The exhaust of a small helicopter leaves its muffler through this pipe. The muffler lies across the craft. Distances are from its middle, toward the right.

- The gas collects in a chamber that reaches 44 mm to each side of the middle.
- The pipe passes an inner wall at 44 and the end wall at 125. Both have a 25.3 mm hole on one axis. It is welded at the end wall only.
- The left inner wall, 44 mm to the other side of the middle, is the same piece as the right one. Its 25.3 mm hole is on the pipe's axis too, but stands open. Six 12 mm holes in each inner wall let the gas into the chamber.
- A guard plate stands at 192. The pipe must stay inside it.
- A landing leg of aluminium stands 105 mm behind the pipe's axis. The gas must not blow on it.
- The engine gives 20.6 kW; each of its two cylinders feeds the muffler through a 22 mm bore.
- Hot gas, rain and vibration. 60 a year.

The two holes ask for a straight 25 mm tube; the guard and the leg decide what happens outside. A straight end would heat the guard and blow at anyone beside the craft. So the pipe turns forward by 69° just after the end wall, and sends the gas away from the leg.

The bend has a 38 mm centre-line radius, 1.5 times the tube, and is made over a mandrel so that it doesn't flatten. It starts 11 mm beyond the end wall, which leaves room for the weld. A straight end of about 13 mm follows, and the outermost edge is at 188, or 4 mm inside the guard.

The inner end is at 10 mm from the middle. It draws from well inside the chamber, 34 mm past the inner wall, and not from the jets close to that wall. But the open 25.3 mm hole in the left inner wall blows straight into it from 54 mm away, so part of the left cylinder's gas skips the chamber. Before the muffler is closed, a 25 mm disc of 1 mm 304 must be welded into that hole. The six 12 mm holes beside it are enough for the gas: they have 679 mm² together, and the pipe's bore has 380 mm².

The tube is 304 with a 1.5 mm wall, which leaves the same 22 mm bore as the cylinders' pipes. It resists heat and rust unpainted, and welds to the stainless end wall.

The model, in build123d:

```python
"""Tail pipe."""

from functools import cache
from build123d import *

def bent(points, radius):
    """The centre line of a bent tube or rod."""
    with BuildLine() as path:
        FilletPolyline(*points, radius=radius)
    return path.wire()


def tube(points, radius, d, wall=0):
    ring = Face(Wire.make_circle(d / 2), [Wire.make_circle(d / 2 - wall)] if wall else [])
    return Solid.sweep(Plane(points[0], z_dir=Vector(points[1]) - Vector(points[0])) * ring, bent(points, radius))


PIPE_D = 25
PIPE_WALL = 1.5
PIPE_R = 38
OUTLET_PATH = [(0, 10, 0), (0, 162, 0), (-36, 176, 0)]


@cache
def make_tail_pipe():
    return Part() + tube(OUTLET_PATH, PIPE_R, PIPE_D, PIPE_WALL)


result = make_tail_pipe()
```
